On the roof of our toy car's rear block goes a raised race-car wing, a little wider than the 85 mm body, with daylight beneath it.

Put the datum on the flat roof, on the centreline, at the front end of two slots; y runs to the rear.

- Slots: at x ±25, each 2.9 wide and 11.3 long, 5 deep, entered from above. The roof is ABS.
- Flat roof: from y −3 to the rear wall at y 24. The wing may overhang that wall by up to 30 mm.
- Height: stay below the head, which is 35 mm above the roof.

A child will carry the car by it, 6.4 N at any edge, and push it sideways. It can also be what lands first in an 850 mm fall. Make 50,000 a year, in one piece.

One piece means that wing, end fins and struts must all leave the mould in one direction. I draw it along the struts, which lean back 28 degrees, and every upright face gets its draft from that line.

The wing is 2.8 mm thick, 22.5 deep at the middle and 18 at the tips. It is pitched up 7 degrees and arched to a 290 mm radius. Fins 2.4 thick close its ends, about 98 mm apart over their tails.

Lifting by one fin's tail, at x 48, puts 6.4 × 73 / 50 = 9.3 N on the nearer tab. On a lever of 33 mm that is 307 N mm, or about 6 MPa in a tab of 11 × 2.6 mm.

A sideways push finds the struts' thin direction. A web of about 1.5 mm joins them under the wing and leaves only the lowest 10 mm free to bend.

ABS cements well to an ABS body. The fins stand out furthest behind, so a fall onto them needs testing.

The model, in CadQuery:

```python
"""Spoiler.

Drawn in the car's coordinates, where the brief's datum lies at y 45.9, z 96.5.
The result is then turned 28 degrees, so that its struts stand upright; its origin lies on the roof at the front of their feet, 1.4 mm ahead of that datum.
"""

import math
import cadquery as cq

DRAFT = 1
BLOCK_Z = 96.5
WING_Y, WING_Z, WING_T, WING_PITCH, WING_ARCH_R = 48.5, 114.5, 2.8, 7, 290  # middle of the leading edge
WING_CHORD, WING_TIP_CHORD = 22.5, 18
FIN_FRONT, FIN_REAR, FIN_T, FIN_R = (43.2, 42.8), (48, 85), 2.4, 1.2  # x and y of its ends
FIN = [(42.8, 111.7), (42.8, 108.7), (77, 108.7), (81, 111.8), (84.2, 116.2), (85, 118.3), (51, 116.6)]
STRUT_X, STRUT_T, STRUT_RAKE = 25, 3.4, 28
STRUT_FOOT_Y, STRUT_FOOT_L = 44.5, 14
STRUT_TAB_L, STRUT_TAB_H = 11, 5
WEB_Y, WEB_Z, WEB_T = 56.5, 106.5, 1.5  # lower edge of the web between the struts


def tan(degrees):
    return math.tan(math.radians(degrees))


def polar(r, degrees):
    return r * math.cos(math.radians(degrees)), r * math.sin(math.radians(degrees))


rake = cq.Vector(0, *polar(1, 90 - STRUT_RAKE))
SPOILER = cq.Plane((0, STRUT_FOOT_Y, BLOCK_Z), (1, 0, 0), rake)  # its own z runs up the struts
WING = cq.Plane((0, WING_Y, WING_Z), (1, 0, 0), (0, *polar(1, 180 + WING_PITCH)))


def arch(rise, ahead=0):
    """All that lies under the wing's arched surface."""
    return cq.Workplane(WING).workplane(offset=ahead).center(0, -WING_ARCH_R).circle(WING_ARCH_R + rise).extrude(-120)


def on_wing(x, y):
    return cq.Vector(x, y, WING_Z + WING_T / 2 + (y - WING_Y) * tan(WING_PITCH) - x * x / (2 * WING_ARCH_R))


def down_from(point):
    """The plane across the struts at a point, facing down along them."""
    return cq.Workplane(cq.Plane(point, (1, 0, 0), rake * -1))


# fins
front, rear = on_wing(*FIN_FRONT), on_wing(*FIN_REAR)
out = (rear - front).cross(rake).normalized()
start, end = front * 1.3 - rear * 0.3, rear * 1.3 - front * 0.3
taper = FIN_T / 2 - 14 * tan(DRAFT)
blade = [(FIN_T / 2, 0), (taper, 14), (-taper, 14), (-FIN_T / 2, 0), (-taper, -14), (taper, -14)]
section = cq.Wire.makePolygon([start + out * u + rake * v for u, v in blade], close=True)
fin_side = cq.Sketch().polygon([*FIN, FIN[0]]).vertices().fillet(FIN_R)
fin = cq.Workplane(obj=cq.Solid.extrudeLinear(cq.Face.makeFromWires(section), end - start)).intersect(
    cq.Workplane("YZ").workplane(offset=35).placeSketch(fin_side).extrude(20)
)

# struts
top, heel = on_wing(STRUT_X, WING_Y + 5).z - WING_T / 2, STRUT_FOOT_Y + STRUT_FOOT_L
tab, lead, trail = STRUT_FOOT_Y + 1.5, tan(STRUT_RAKE - DRAFT), tan(STRUT_RAKE + DRAFT)
side = [
    (STRUT_FOOT_Y + (top - BLOCK_Z) * lead, top),
    (STRUT_FOOT_Y, BLOCK_Z),
    (tab, BLOCK_Z),
    (tab, BLOCK_Z - STRUT_TAB_H),
    (tab + STRUT_TAB_L - STRUT_TAB_H * trail, BLOCK_Z - STRUT_TAB_H),
    (tab + STRUT_TAB_L, BLOCK_Z),
    (heel, BLOCK_Z),
    (heel + (top + 1.5 - BLOCK_Z) * trail, top + 1.5),
]
strut = (
    cq.Workplane("YZ").workplane(offset=STRUT_X - 3).polyline(side).close().extrude(6)
    .intersect(down_from(SPOILER.origin + rake * 28).center(STRUT_X, 0).rect(STRUT_T, 80).extrude(40, taper=0.8 * DRAFT))
)

web = (
    down_from(cq.Vector(0, WEB_Y, WEB_Z) + rake * 14)
    .rect(2 * STRUT_X, WEB_T + 0.3)
    .extrude(14, taper=0.8 * DRAFT)
    .intersect(arch(0))
)

# wing, ending in the middle of the fins
trailing = [
    SPOILER.toLocalCoords(on_wing(x, WING_Y + chord))
    for x, chord in ((FIN_REAR[0], WING_TIP_CHORD), (0, WING_CHORD), (-FIN_REAR[0], WING_TIP_CHORD))
]
right, middle, left = [(p.x, p.y) for p in trailing]
a, b = SPOILER.toLocalCoords(start), SPOILER.toLocalCoords(end)
between_fins = (
    cq.Workplane(SPOILER)
    .polyline([(-a.x, a.y), (a.x, a.y), (b.x, b.y), (-b.x, b.y)])
    .close()
    .extrude(50)
)
wing = (
    cq.Workplane(SPOILER)
    .moveTo(-FIN_REAR[0], -30)
    .lineTo(FIN_REAR[0], -30)
    .lineTo(*right)
    .threePointArc(middle, left)
    .close()
    .extrude(50, taper=-DRAFT)
    .intersect(arch(WING_T / 2))
    .cut(arch(-WING_T / 2, 1))
    .intersect(between_fins)
)

spoiler = (
    wing
    .union(fin)
    .union(fin.mirror("YZ"))
    .union(strut)
    .union(strut.mirror("YZ"))
    .union(web)
)

result = spoiler.translate((0, -STRUT_FOOT_Y, -BLOCK_Z)).rotate((0, 0, 0), (1, 0, 0), STRUT_RAKE)
```
